- The part shuts the underside of a drone's rear beam and carries the battery's two hangers.
- Datum: aircraft centre, y back, z = 0 at the beam's level rim. Rim from y = 125 to 249 at the middle, 125 to 239 at x = ±152, 131 to 240 at ±190. It ends at (±206, 143) in front, where the arms' openings begin, and at (±220, 247) behind.
- The battery passes vertically through x = ±116, forward of y = 182.
- M5 pillars end at z = -15 at (±138, 140) and (±138, 186). M5 tail bolts come through at (±74, 219), their columns ending at z = -10.
- Hangers: M4 at (±126, 139) and (±126, 155). Battery 6.4 kg at 2.9 g: 91 N each.
- Two beam ribs end in tenons 2.5 x 6 at (±24.5, 238.5), bringing in the tail arm's moment.
- Side arms leave at (±184, 201), 20 degrees backward, z = 3, and fold forward. Each hinge has an M3 thread in its rear face, 36 along the arm, at z = -6. Its pin's M6 end, with the nut, reaches down through the floor to z = -33 at (±208, 178) and needs a 15 mm hole.
- Wet, dusty air; 20,000 a year.

Battery and tail arm both load this floor, and the battery's passage leaves it only a U shape. I cast it in A380 with a 2 mm wall, and turn the wall up round the passage to stiffen the inner edge.

- The belly is curved, but bolts need flat seats. Two flats at z = -15 take the pillars and the hangers' bolts together, so the battery's weight goes almost straight into the pillars. Two more at z = -10 take the tail bolts.
- Slots with about 0.5 mm of play on each side receive the ribs' tenons and keep the ribs from moving sideways.
- The outer ends stay open toward the front, where the arms fold. Behind, a flat pad on each side lies on the hinge, and one M3 screw holds the tip there.
- Bolt holes and slots are cored. The two slanting screw holes are drilled, because they do not lie along the die's pull.
- The casting is painted.

The part in CadQuery (millimetres):

```python
"""Rear floor."""

from math import cos, hypot, radians, sin, tan
import cadquery as cq

DRAFT = 1
BOTH = (1, -1)
SWEEP, RISE = 20, 1.2  # side arms fore and aft, all arms upward
SHOULDER_X, SHOULDER_Y = 184, 201  # where the arms leave the beams
REAR_Z = 465
PIVOT = 30
ROOT_BACK = -14
ROOT_HALF = 25
SHEET = 2
RAIL_X = 138
REAR_FLOOR, REAR_RIM = 447, 462
SKIN_DRAFT = 2
SHUT_DRAFT = 3.5
# across, turn, front, back, belly, lip
SHOULDER = [(0, 0, 125, 249, 452, 4), (60, 0, 125, 249, 452, 4), (110, 0, 125, 245, 450, 4),
            (152, 4, 125, 239, 444, 4), (172, 12, 129, 237, 438, 10), (190, 18, 145, 238, 436, 16),
            (212, 20, 162, 242, 436, 16), (240, 20, 180, 247.5, 436.8, 16)]
FLOOR_GATE = 46
WELL_HALF, WELL_BACK = 116, 182  # round the battery
FLOOR_PAD, TAIL_FLOOR = (108, 149, 129, 197), 452  # the flats under the pillars and under the tail bolts
FAIRING_END, FAIRING_WINDOW, PIN_WAY = 35.5, 26.1, 15  # along the hinge; half the opening for the knuckle; hole over the pin
REAR_BOLTS = (140, 186)
SEAT_RIB = 24.5
FLOOR_BOLTS = [(74, 219)]
TAIL_RIB = (SEAT_RIB, 238.5)
SHELL_SCREW_X, SHELL_SCREW_Z, SHELL_PAD = 22, 10, (-33.4, -27.8)  # these screws hold the rear shoulders' tips on the hinge roots
HANGER_Y = 147
HANGER_BOLTS = [(126, 8), (126, -8)]
UP = (0, 0, 1)
DOWN = (0, 0, -1)


def lean(height, angle=DRAFT):
    return height * tan(radians(angle))


def radial(radius, angle, x=0, y=0):
    return x + radius * cos(radians(angle)), y + radius * sin(radians(angle))


def both_sides(points):
    return [*points, *[(-x, y) for x, y in reversed(points)]]


def inset(points, by):
    """The corners of a polygon whose sides have moved inward."""
    ring = [cq.Vector(*p) for p in points]
    hand = 1 if sum(a.cross(b).z for a, b in zip(ring, ring[1:] + ring[:1])) > 0 else -1
    normals = [cq.Vector(0, 0, hand).cross(b - a).normalized() for a, b in zip(ring, ring[1:] + ring[:1])]
    moved = [p + (m + n) * (by / (1 + m.dot(n))) for p, m, n in zip(ring, normals[-1:] + normals, normals)]
    return [(p.x, p.y) for p in moved]


def figure(z, points, r=0):
    """A polygon with rounded corners, at height z."""
    outline = cq.Sketch().polygon([*points, points[0]])
    if r:
        outline = outline.vertices().fillet(r)
    return outline.moved(cq.Location((0, 0, z)))


def pane(z, x0, x1, y0, y1, r=0):
    return figure(z, [(x0, y0), (x1, y0), (x1, y1), (x0, y1)], r)


def ruled(figures):
    return cq.Workplane("XY").placeSketch(*figures).loft(ruled=True)


def block(z0, z1, x0, x1, y0, y1, r, draft):
    """A rounded block that narrows from z0 to z1."""
    less = lean(abs(z1 - z0), draft)
    return ruled([pane(z0, x0, x1, y0, y1, r), pane(z1, x0 + less, x1 - less, y0 + less, y1 - less, r - less)])


def even(rows, count):
    """Rows at even steps, on curves that pass through the given ones and never overshoot them."""
    rates = [[(v - u) / (b[0] - a[0]) for u, v in zip(a, b)] for a, b in zip(rows, rows[1:])]
    slopes = [rates[0], *([2 * p * q / (p + q) if p * q > 0 else 0 for p, q in zip(a, b)] for a, b in zip(rates, rates[1:])), rates[-1]]
    out = []
    for i in range(count):
        x = rows[0][0] + i * (rows[-1][0] - rows[0][0]) / (count - 1)
        k = max(k for k, row in enumerate(rows[:-1]) if row[0] <= x)
        h = rows[k + 1][0] - rows[k][0]
        t = (x - rows[k][0]) / h
        out.append([(1 + 2 * t) * (1 - t) ** 2 * a + t * (1 - t) ** 2 * h * p + t * t * (3 - 2 * t) * b + t * t * (t - 1) * h * q
                    for a, b, p, q in zip(*rows[k:k + 2], *slopes[k:k + 2])])
    return out


def vault(feet, drop, shoulders, under=0):
    """A section that hangs from two feet with draft. Each shoulder, (across, up), is rounded; under lengthens the feet."""
    down, edges, ends = cq.Vector(*DOWN), [], []
    for foot, other, (across, high) in zip(feet, feet[::-1], shoulders):
        foot, other = cq.Vector(*foot), cq.Vector(*other)
        inward = (other - foot).normalized()
        toe, spring, corner = [foot + down * z + inward * lean(z, SKIN_DRAFT) for z in (-under, drop - high, drop)]
        crest = corner + inward * across
        edges += [cq.Edge.makeLine(toe, spring),
                  cq.Edge.makeBezier([spring, spring + (corner - spring) * 0.55, crest + (corner - crest) * 0.55, crest])]
        ends.append((toe, crest))
    return cq.Wire.assembleEdges([*edges[:2], cq.Edge.makeLine(ends[0][1], ends[1][1]), *edges[:1:-1], cq.Edge.makeLine(ends[1][0], ends[0][0])])


def shoulder_skin(depth):
    """The floor of the rear beam, so many walls under the outside."""
    rows, sections = even([(-x, -turn, *rest) for x, turn, *rest in SHOULDER[:0:-1]] + SHOULDER, 41), []
    wall = depth * SHEET
    for k, (x, turn, front, back, belly, lip) in enumerate(rows):
        before, after = rows[max(k - 1, 0)], rows[min(k + 1, len(rows) - 1)]
        at_front, at_back, at_belly = [wall * hypot(1, (b - a) / (after[0] - before[0])) for a, b in zip(before[2:5], after[2:5])]
        feet = [(x - lean(y - SHOULDER_Y, turn), y, 0) for y in (front + at_front, back - at_back)]
        keel = 0.68 * (REAR_RIM - belly) - wall
        sections.append(vault(feet, REAR_RIM - belly - at_belly, [(lip - 0.7 * wall,) * 2, (keel, keel)], depth))
    return cq.Workplane(obj=cq.Solid.makeLoft(sections))


def at_shoulder(side, points):
    """Points of a side hinge, seen from above."""
    spots = [radial(y, SWEEP - 90, *radial(x - ROOT_BACK, SWEEP, SHOULDER_X, SHOULDER_Y)) for x, y in points]
    return [(side * x, y) for x, y in spots]


def fairing_end(side):
    """Ends the skin at the lock sleeve, and along the root's cheek."""
    beyond = at_shoulder(side, [(FAIRING_END, -60), (FAIRING_END, 19), (-2, 19 + FAIRING_END), (-2, 90), (90, 90), (90, -60)])
    return ruled([figure(-z, inset(beyond, -lean(z, SHUT_DRAFT))) for z in (-12, 70)])


def knuckle_window(side):
    """The fairings are open on the side to which the arms fold."""
    rows = [(z, ROOT_BACK + 0.55 - lean(z, SHUT_DRAFT), lean(FAIRING_WINDOW - z, SHUT_DRAFT)) for z in (-FAIRING_WINDOW, 40)]
    return ruled([figure(REAR_Z - REAR_RIM + z, at_shoulder(side, [(x, 4 + less), (44 - less, 4 + less), (44 - less, 80 - less), (x, 80 - less)]))
                  for z, x, less in rows])


def pin_way(side):
    (x, y), = at_shoulder(side, [(lean(ROOT_HALF + 3, RISE), PIVOT)])
    return cq.Workplane("XY", origin=(x, y, REAR_Z - REAR_RIM - 50)).circle(PIN_WAY / 2).extrude(24)


def beam_body(depth=0):
    """The floor of the rear beam as a solid, so many walls under the outside."""
    wall = depth * SHEET
    body = shoulder_skin(depth)
    x0, x1, y0, y1 = FLOOR_PAD
    for side in BOTH:
        across = sorted((side * (x0 + wall), side * (x1 - wall)))
        body = body.union(block(-3, REAR_FLOOR - SHEET + wall - REAR_RIM, *across, y0 + wall, y1 - wall, 6 - wall, 4))
    low = TAIL_FLOOR - SHEET + wall - REAR_RIM
    for x, y in both_sides(FLOOR_BOLTS):
        cone = cq.Solid.makeCone((22 - wall) / 2, (40 - 3 * wall) / 2, -3 - low, cq.Vector(x, y, low), cq.Vector(*UP))
        body = body.union(cq.Workplane(obj=cone))
    well = []
    for z in (-3, 100):
        by = wall + lean(z, SKIN_DRAFT)
        well.append(pane(-z, -WELL_HALF - by, WELL_HALF + by, 60, WELL_BACK + by, 4 + by))
    return body.cut(ruled(well))


def gate_land(x, y, width, height):
    """A square land under a rim, at which the gate is cut off flush"""
    return cq.Workplane("XY").box(width, 1.7, height, centered=(True, False, False)).translate((x, y - 1.5, -height))


def shell_holes():
    """Place and direction of each shell screw's hole."""
    hinge = (cq.Location((SHOULDER_X, SHOULDER_Y, REAR_Z - REAR_RIM))
             * cq.Location((0, 0, 0), (0, 0, 1), SWEEP)
             * cq.Location((0, 0, 0), (0, 1, 0), -RISE))
    x, y, z = (hinge * cq.Location((SHELL_SCREW_X - ROOT_BACK, -SHELL_PAD[0], -SHELL_SCREW_Z))).toTuple()[0]
    way_x, way_y = radial(1, SWEEP - 90)
    return [(cq.Vector(side * x, y, z), cq.Vector(side * way_x, way_y, 0)) for side in BOTH]


def shell_pads(body, drilled):
    """Under each shell screw the wall is flat outside, and lies on the hinge root inside."""
    (outside, inside), x = SHELL_PAD, SHELL_SCREW_X
    screw = abs(shell_holes()[0][0].z)
    rib, pad = [[(x - w, a), (x + w, a), (x + w, b), (x - w, b)]
                for w, a, b in ((3.5, outside, inside - lean(screw, 0.6)), (4.5, outside - lean(screw), outside + 2))]
    core = beam_body(0.6)
    for side in BOTH:
        flat, height = at_shoulder(side, pad), screw + 4.5
        body = body.union(ruled([figure(0, flat), figure(-height, inset(flat, lean(height)))]))
        backing = ruled([figure(-z, at_shoulder(side, inset(rib, -lean(z, 0.6)))) for z in (0, 40)])
        body = body.union(backing.intersect(core))
    for at, way in shell_holes() if drilled else ():
        body = body.cut(cq.Solid.makeCylinder(3.4 / 2, 7, at - way, way))
    return body


def tail_tenons(play=0):
    return [(x - 1.25 - play, x + 1.25 + play, y - 3 - play, y + 3 + play) for x, y in both_sides([TAIL_RIB])]


REAR_FLOOR_HOLES = [(5.8, both_sides([(RAIL_X, y) for y in REAR_BOLTS])), (4.6, both_sides([(x, HANGER_Y + y) for x, y in HANGER_BOLTS]))]


def cored_holes(body, holes, z):
    for d, places in holes:
        for x, y in places:
            body = body.cut(cq.Solid.makeCone(d / 2 + lean(SHEET, 3), d / 2, SHEET, cq.Vector(x, y, z), cq.Vector(*DOWN)))
    return body


machined = True

floor = beam_body().cut(beam_body(1))
for side in BOTH:
    floor = floor.cut(fairing_end(side))
for side in BOTH:
    floor = floor.cut(knuckle_window(side))
for side in BOTH:
    floor = floor.cut(pin_way(side))
floor = floor.union(gate_land(0, SHOULDER[0][3], FLOOR_GATE + 2, 1.9))
floor = cored_holes(floor, REAR_FLOOR_HOLES, REAR_FLOOR - REAR_RIM)
floor = cored_holes(floor, [(5.8, both_sides(FLOOR_BOLTS))], TAIL_FLOOR - REAR_RIM)
for slot in tail_tenons(0.6):
    floor = floor.cut(block(-6, -12, *slot, 1.4, 3))
floor = shell_pads(floor, machined)

result = floor
```
